A drone's boom slides inside a 20 mm aluminium guide tube with a 1 mm wall, and a key screw reaches through the tube's side to stop the boom turning, to end its 40 mm stroke and to hold the rear end of its spring. Design the piece on the outside of the tube that holds this screw: an M4 × 12 guide screw with a 2.5 mm dog point, square to the tube, whose tip must end 4.75 mm from the tube's axis. The screw passes a 4.1 mm hole in the tube, which is the datum; the next fitting begins 26 mm ahead of it and the tube ends 99 mm behind. The spring pushes the screw rearward with up to 47 N. It works outdoors, and 30 are needed a year.

One millimetre of tube wall is too thin to hold an M4 thread, so the collar adds the depth. It is a PA12 sleeve, 25 mm outside and 28 mm long, powder printed with its bore upright, with a 9 mm boss on the side for an M4 insert. The boss ends 16.75 mm from the axis: 12 mm of screw then puts the tip at 4.75 mm.

The sleeve is bonded. Its 20.3 mm bore leaves a film for epoxy, which is pressed in through a small port on top, a quarter turn from the screw. Even if the bond took all 47 N, over some 1,750 mm² that would be 0.03 MPa; the tube's hole backs the screw as well. A push beyond the spring's 47 N brings the end of the boom's slot against the screw; at ten times the load the bond would still see only 0.3 MPa. The front mouth has a lead-in for sliding it on.

The part in FreeCAD (millimetres):

```python
"""Collar. z runs forward along the tube's axis and y is up; the tube's 4.1 mm hole is at z = -38, on the +x side."""

import FreeCAD as App
import Part
from FreeCAD import Vector

BOND = 0.3  # play on diameter in a printed socket: more than the printer's 0.25
LEAD_IN = 0.5
GUIDE_D = 20
FITTING_D = 25
COLLAR_L = 28
COLLAR_TO = -30
GLUE_PORT = (8, 2.5, 2)  # boss diameter, hole, height
KEY_Z = -38
KEY_L = 12
RING_BORE = 8.5
X = Vector(1, 0, 0)
Y = Vector(0, 1, 0)
Z = Vector(0, 0, 1)

COLLAR_KEY = Vector(RING_BORE / 2 + 0.5 + KEY_L, 0, KEY_Z)


def blind(part, point, way, d, depth):
    """A flat hole that goes in from the point, against the way it faces."""
    return part.cut(Part.makeCylinder(d / 2, depth, point, -way))


def boss(part, point, way, d, height):
    """A round boss that ends at the point."""
    return part.fuse(Part.makeCylinder(d / 2, height, point - way * height, way))


def glue_port(part, z):
    """A boss on top of a sleeve, through which epoxy is pressed in."""
    port = Vector(0, FITTING_D / 2 + GLUE_PORT[2], z)
    part = boss(part, port, Y, GLUE_PORT[0], GLUE_PORT[2] + 1.5)
    return blind(part, port, Y, GLUE_PORT[1], FITTING_D / 2)


collar = Part.makeCylinder(FITTING_D / 2, COLLAR_L, Vector(0, 0, COLLAR_TO - COLLAR_L))
collar = collar.makeChamfer(0.8, [e for e in collar.Edges if isinstance(e.Curve, Part.Circle)])
collar = boss(collar, COLLAR_KEY, X, 9, 8)
collar = glue_port(collar, KEY_Z)

bore = (GUIDE_D + BOND) / 2
collar = collar.cut(Part.makeCylinder(bore, 400, Vector(0, 0, -200)))
collar = collar.cut(Part.makeCone(bore, bore + LEAD_IN, LEAD_IN, Vector(0, 0, COLLAR_TO - LEAD_IN), Z))
collar = blind(collar, COLLAR_KEY, X, 5, 8)

result = collar.removeSplitter()
Part.show(result)
```
